- A fuse canister has a moulded rubber mouth, closed by a latched plug. This part passes the latch's pull into the rubber.
- Seat, measured forward from its rear edge: 51 mm radius on two lands, at 0 to 3 mm and 22 to 25 mm, with a relief between them where the rubber may swell. The lands are to be squeezed 0.2 mm.
- At 25 mm a rubber collar rises to 53.5 mm radius. The part goes on over it from the front.
- Two latch cheeks, with inner faces 53.8 mm either side of the axis, and a foot below are joined to the part for good, before it meets the rubber.
- A separate strap bridges any opening on the outside. One M5 screw, at the very top and 12.5 mm from the rear edge, locks it.
- Pull: up to 2,224 N forwards, if the foot takes none.
- Yearly need 1,500. Under water at times, −30 to +65 °C.

The cheeks and foot are welded on, and that heat must stay away from the rubber, so the finished weldment has to pass the collar. A closed ring of 50.8 mm inner radius would have to squeeze the collar by 2.7 mm all round. I therefore leave the band open: a strip of 304, laser cut and rolled through 354 degrees, which is drawn snug once it is in place. The rubber must still give as the collar passes.

It is 25 mm wide, to bear on both lands and butt against the collar. At 3 mm thick it spans radii of 50.8 to 53.8 mm, so its front edge covers the collar's whole 2.5 mm shoulder. That is π × (53.5² − 51²) × 354 / 360 = 807 mm², and the rubber sees 2,224 / 807 = 2.8 MPa at worst. The outside also just meets the cheeks' inner faces.

The screw hole at the top is tapped M5 straight into the band, where 3 mm gives 3 / 0.8 = 3.75 turns. The opening starts 12 degrees to one side of it, which leaves 8 mm of metal between hole and end.

The model, in CadQuery:

```python
"""Mouth band."""

import math

import cadquery as cq

body_r = 51
squeeze = 0.2
thick = 3
band_width = 25
band_r = body_r - squeeze
band_start, band_wrap = 102, 354  # the start counts from -Y over the top; the strip runs back from there
m5 = 5


def arc_section(radius, thickness, start, wrap):
    """The section of a rolled strip; angles run from -Y over the top, +Z."""

    def point(r, angle):
        a = math.radians(180 - angle)
        return r * math.cos(a), r * math.sin(a)

    outer = radius + thickness
    middle, end = start + wrap / 2, start + wrap
    return (
        cq.Workplane("YZ")
        .moveTo(*point(radius, start))
        .threePointArc(point(radius, middle), point(radius, end))
        .lineTo(*point(outer, end))
        .threePointArc(point(outer, middle), point(outer, start))
        .close()
    )


radius = band_r
start = band_start
wrap = -band_wrap
hole = (
    cq.Workplane("XY")
    .center(band_width / 2, 0)
    .circle(m5 / 2)
    .extrude(radius + 2 * thick)
)

result = arc_section(radius, thick, start, wrap).extrude(band_width).cut(hole)
```
